- Holds the free end of an M.2 drive in a tray. The user moves it by hand to suit drives of four lengths.
- Datum: y = 0 at the chosen station, forwards positive; x from the middle; z up from the tray's open underside.
- Drive: comes from the rear and ends at y -0.1; 22 mm wide, z 3.72 to 4.52, with a half-round notch 3.5 mm across at x 0. Only a 5.5 mm circle round the notch may be touched. The socket springs this end towards the underside.
- Tray at every station: inner walls at x ±15.9, outer ±16.4; roof lining at z 9.9; 2.6 mm hole in the roof at x -13.1; windows in both walls, 5 mm long, z 3.8 to 7.2.
- Stations are as little as 12 mm apart.
- A light rod runs along the roof at x 13.9 to 15.3, above z 8.5.
- The cover's inner face is at z 1. Its sides, at x ±14.9 to ±15.7, rise to z 3.5. At the three rear stations a soft thermal pad on it, 22 mm wide, rises to z 3, with a slot at x ±8, y -1.2 to 2.8.
- Both drive and part must come out without tools. 20,000 a year.

It flexes each time a drive or station is changed, so it is moulded in tough, flame-retardant PA6.

A bridge 4.6 mm long spans the tray, stepped down to z 8.4 on one side to pass the light rod. Its 0.8 mm legs end in ramped barbs that enter the windows and stay inside the shell's outer faces. A 2.4 mm peg in the roof hole fixes the station.

In the middle hangs a hook, 4.5 mm wide and 0.7 mm thick. A ledge above the drive and a lip below hold its edge, and a half-round post 3.1 mm across stands in the notch. If the hook were 5.5 mm wide, the ledge's corners would reach 0.25 mm past the circle that may be touched, the lip's 0.06 mm. At 4.5 mm both stay inside even when the drive sits 0.2 mm to one side: the ledge's far corner is then 2.45 mm across and 1.2 mm in from the notch's centre, so 2.73 mm away, and the circle's radius is 2.75 mm. Pressing the 10 mm wide paddle in front of the hook bends the lip away, and the socket's spring lifts the drive free.

Two grips hang beside the hook. Pinched and pulled, they bring the part out of its windows. Their shoulders stop the paddle after 0.5 mm, which protects the hook.

The model, in OpenSCAD:

```openscad
// Retainer. y = 0 at its peg. Pressing the paddle draws the hook off the drive;
// pinched and pulled by its two grips, it leaves the windows.

$fn = 96;
eps = 0.01;

W = 32.8;
H = 10.5;
T = 0.5;
PEG_X = -13.1;
PEG_HOLE = 2.6;
WINDOW_H = 3.4;
WINDOW_Z = 3.8;
DRAFT = 0.5;
WALL = 1.2;
PLAY = 0.1;
BOARD_T = 1;
SPACER_H = 3;
BOARD_Z = H - T - SPACER_H - BOARD_T;
CARD_T = 0.8;
CARD_NOTCH = 3.5;
CARD_LIFT = 1.48;
CARD_Z = BOARD_Z - CARD_LIFT - CARD_T;
FILM_T = 0.1;

RETAINER_L = 4.6;
HOOK_W = 4.5;
HOOK_T = 0.7;
HOOK_Z = 2.4;
LIP = 0.7;
LIP_Z = CARD_Z - 0.15;
LEDGE_L = 1.3;
SHELF_X = 12.5;
SHELF_Z = 8.4;

PADDLE_W = 10;
PADDLE_L = 5.5;
PADDLE_ZS = [3.1, 4.1];
PADDLE_GAP = 0.5;
GRIP_XS = [3.8, 6, 7.2];
GRIP_Z = 1.5;

SNAP_X = W / 2 - T - PLAY;
SNAP_Z = WINDOW_Z + PLAY / 2;
SNAP_T = 0.8;
SNAP_BARB = 0.5;
SNAP_RAMP = 0.4;

top = H - T - FILM_T;
inner = SNAP_X - SNAP_T;
back = CARD_Z + CARD_T;
shoulder = PADDLE_ZS[1] + PADDLE_GAP;
notch_r = CARD_NOTCH / 2 - 2 * PLAY;

function xy(c) = [c[0], c[1]];
function unit(v) = v / norm(v);

// The arc that rounds corner b, between its neighbours a and c.
function arc(a, b, c, r) =
    let (
        u = unit(a - b),
        v = unit(c - b),
        half = acos(u * v) / 2,
        centre = b + unit(u + v) * r / sin(half),
        from = b + u * r / tan(half) - centre,
        start = atan2(from[1], from[0]),
        sweep = (180 - 2 * half) * (cross(u, v) < 0 ? 1 : -1),
        steps = ceil($fn / 4)
    )
    [for (i = [0:steps]) centre + r * [cos(start + sweep * i / steps), sin(start + sweep * i / steps)]];

// A face from its corners: [x, y], or [x, y, radius] where rounded.
module outline(corners) {
    n = len(corners);
    polygon([
        for (i = [0:n - 1])
            each len(corners[i]) == 3
                ? arc(xy(corners[(i + n - 1) % n]), xy(corners[i]), xy(corners[(i + 1) % n]), corners[i][2])
                : [corners[i]]
    ]);
}

module frame() {
    barb = [
        [SNAP_X, SNAP_Z],
        [SNAP_X + SNAP_BARB, SNAP_Z + SNAP_RAMP],
        [SNAP_X + SNAP_BARB, SNAP_Z + 2 * SNAP_RAMP],
        [SNAP_X, WINDOW_Z + WINDOW_H]
    ];
    rotate([90, 0, 0])
        linear_extrude(height = RETAINER_L, center = true)
            outline([
                for (p = barb) [-p[0], p[1]],
                [-SNAP_X, top, 1],
                [SHELF_X, top, 0.5],
                [SHELF_X, SHELF_Z, 0.3],
                [SNAP_X, SHELF_Z, 1],
                for (i = [3:-1:0]) barb[i],
                [inner, SNAP_Z],
                [inner, SHELF_Z - SNAP_T, 0.3],
                [SHELF_X - WALL, SHELF_Z - SNAP_T, 0.5],
                [SHELF_X - WALL, top - WALL, 0.3],
                [-inner, top - WALL, 0.3],
                [-inner, SNAP_Z]
            ]);
}

// grips, whose shoulders stop the paddle
module grip() {
    near = GRIP_XS[0];
    neck = GRIP_XS[1];
    far = GRIP_XS[2];
    translate([0, RETAINER_L / 2, 0])
        rotate([90, 0, 0])
            linear_extrude(height = RETAINER_L / 2)
                outline([
                    [far, top],
                    [far, GRIP_Z, 0.3],
                    [neck, GRIP_Z, 0.3],
                    [neck, shoulder],
                    [near, shoulder],
                    [near, shoulder + 1],
                    [neck, shoulder + 2],
                    [neck, top]
                ]);
}

module hook() {
    rotate([90, 0, 90])
        linear_extrude(height = HOOK_W, center = true)
            outline([
                [-0.3, top],
                [-0.3, top - WALL],
                [0, top - WALL, 0.25],
                [0, back + 1],
                [-LEDGE_L, back + 0.6],
                [-LEDGE_L, back],
                [0, back],
                [0, LIP_Z],
                [-LIP, LIP_Z],
                [-LIP, LIP_Z - 0.2],
                [0, HOOK_Z],
                [HOOK_T, HOOK_Z],
                [HOOK_T, top - WALL, 0.25],
                [HOOK_T + 0.3, top - WALL],
                [HOOK_T + 0.3, top]
            ]);
}

module paddle() {
    thickness = PADDLE_ZS[1] - PADDLE_ZS[0];
    narrowing = 2 * PADDLE_L * tan(DRAFT);
    translate([0, 0, (PADDLE_ZS[0] + PADDLE_ZS[1]) / 2])
        rotate([-90, 0, 0])
            linear_extrude(height = PADDLE_L, scale = [1 - narrowing / PADDLE_W, 1 - narrowing / thickness])
                square([PADDLE_W, thickness], center = true);
}

// The notch's half disc, as far as depth, from z0 to z1.
module stand_layer(depth, z0, z1) {
    translate([0, 0, z0])
        linear_extrude(height = z1 - z0)
            intersection() {
                circle(r = notch_r);
                translate([-notch_r, -depth])
                    square([2 * notch_r, depth + eps]);
            }
}

// stands in the drive's notch
module stand() {
    stand_layer(notch_r, LIP_Z, back);
    // sunk into the ledge above and the lip below
    stand_layer(LEDGE_L, LIP_Z, back + eps);
    stand_layer(LIP, LIP_Z - eps, back + eps);
}

module peg() {
    translate([PEG_X, 0, top - eps])
        cylinder(r = PEG_HOLE / 2 - PLAY, h = T + FILM_T + eps);
}

module retainer() {
    union() {
        frame();
        grip();
        mirror([1, 0, 0]) grip();
        hook();
        paddle();
        stand();
        peg();
    }
}

retainer();
```
